This is the top plate of a round mobile robot. It carries a small arm, its controller and the user's accessories. Positions are from the plate's centre, in mm.

- Host posts, M4: x = -72 and 51, y = ±132.
- Accessory holes for M4: an 11 x 7 grid at 19.05 pitch, centred, long side along x; two 7 x 2 strips at 12.7 pitch, centred on (0, ±131.5); singles at (-110, 0), (-110, ±100), (0, ±98) and (100, ±95).
- The arm bolts to grid holes at x = -95.25 and -57.15, y = -38.1 and 19.05. It tips the plate with up to 0.66 N m.
- The M4 x 12 screws must reach at least 6 mm into the posts.
- Stay inside a 380 mm circle and within 150 mm of the centre toward -x.
- Indoor, dry use; 200 a year.

A flat plate with 116 equal holes suits laser cutting: one pass, no tooling, and the holes cut before the outline frees the sheet. I use MDF, painted white.

The screws set the thickness. At 5 mm, an M4 x 12 still has 7 mm in the post. Strength follows easily. Suppose only the 38 mm strip between the arm's screws carries the tipping moment. Less its holes it is 29.5 mm wide, so the stress is 660 / (29.5 x 5² / 6) = 5.4 MPa, low for fibreboard in bending.

The disc is 315 mm across, which leaves 5 mm of board outside the outermost post holes. A full disc would reach 157.5 mm toward -x, past the limit, so a flat cuts it at 133 mm. Every hole is 4.3 mm, clear for M4, so any of them takes the same screw.

CAD program (build123d, mm):

```python
"""Deck."""

from functools import cache
from build123d import *

M4_CLEAR = 4.3
DECK_T = 5
DECK_D = 315
DECK_FLAT = 133
GRID, GRID_COUNT = 19.05, (11, 7)
STRIP, STRIP_COUNT, STRIP_Y = 12.7, (7, 2), 131.5
POST_HOLES = [(x, y) for x in (-72, 51) for y in (-132, 132)]
LONE_HOLES = [(-110, 0), *((x, way * y) for x, y in ((-110, 100), (0, 98), (100, 95)) for way in (-1, 1))]


def deck_holes():
    grid = [p.position for p in GridLocations(GRID, GRID, *GRID_COUNT).local_locations]
    strips = [p.position + Vector(0, y) for y in (-STRIP_Y, STRIP_Y) for p in GridLocations(STRIP, STRIP, *STRIP_COUNT).local_locations]
    return [(p.X, p.Y) for p in grid + strips] + LONE_HOLES + POST_HOLES


@cache
def make_deck():
    holes = deck_holes()
    with BuildPart() as deck:
        with BuildSketch():
            Circle(DECK_D / 2)
            with Locations((-DECK_FLAT, 0)):
                Rectangle(DECK_D, DECK_D, align=(Align.MAX, Align.CENTER), mode=Mode.SUBTRACT)
            with Locations(*holes):
                Circle(M4_CLEAR / 2, mode=Mode.SUBTRACT)
        extrude(amount=DECK_T)
    return deck.part


result = make_deck()
```
